A vertical tube, 22 mm across, carries a MIG torch and must slide and turn by hand in a slit aluminium holder, then be pinched fast. This piece sits between them and keeps the tube electrically apart from the holder, because a chafed torch could put welding voltage on it. The holder's bore is 27 mm and 25 mm deep, open at both ends, and its top face is free around the bore. The pinch screw stands 20 mm in front of the tube's axis and squeezes with about 3 kN; the holder bends in its rear wall, about 19 mm behind that axis. The tube hangs with about 2 kg, and the torch below gives off heat. When the screw is eased, the piece must not fall through. 300 are needed a year.

It has to insulate and still pass on the clamp's squeeze, near a hot torch. Phenolic laminate does both: unlike a softer plastic such as nylon, it hardly creeps in the heat, so the grip stays. It is turned and then slit, which needs no mould.

The bore is 22.05 mm and the outside 26.98 mm, so nearly 2.5 mm of laminate separates tube and holder. The body is 25 mm long and fills the holder's depth. The holder works as a lever about its rear wall, so the screw's 3 kN can press on the sleeve with up to 3,000 × (20 + 19) / 19 = 6,160 N. Over that length this gives 6,160 / (22 × 25) = 11.2 MPa, still a light load for the material.

A slit 1 mm wide runs the whole length, so the sleeve closes on the tube as the holder is pinched. The bore is 0.05 mm wider than the tube, so that the tube slides and turns by hand. A bore of the tube's own 22 mm would leave it no play, and the sleeve can open by only 0.02 mm in the holder, so the tube might bind. Taking up the 0.05 mm closes the slit by only π × 0.05 = 0.16 mm. A 33 mm flange, 3 mm high, rests on the holder's top. It stops the sleeve from dropping through and lengthens the path for current there. The lower end is chamfered to enter the bore.

The part in CadQuery (millimetres):

```python
"""Drop sleeve."""

import cadquery as cq

LEAD_IN = 0.5
SLIT = 2
DROP_D = 22
HOLDER_H = 25
DROP_SLEEVE = (27, 33, 3)


def turned(*points):
    """A body of revolution about z, from (radius, z) corners."""
    return cq.Workplane("XZ").polyline(points).close().revolve(360, (0, 0, 0), (0, 1, 0))


inside = DROP_D + 0.05  # the tube slides and turns in it by hand
length = HOLDER_H

outside, flange, height = DROP_SLEEVE
hole, seat = inside / 2, outside / 2 - 0.01

sleeve = turned(
    (hole, -length),
    (seat - LEAD_IN, -length),
    (seat, LEAD_IN - length),
    (seat, 0),
    (flange / 2, 0),
    (flange / 2, height - 0.4),
    (flange / 2 - 0.4, height),
    (hole + 0.3, height),
    (hole, height - 0.3),
)
slit = cq.Workplane("XY", origin=(0, 0, -length)).box(
    flange, SLIT / 2, length + height, centered=(False, True, False)
)

result = sleeve.cut(slit)
```
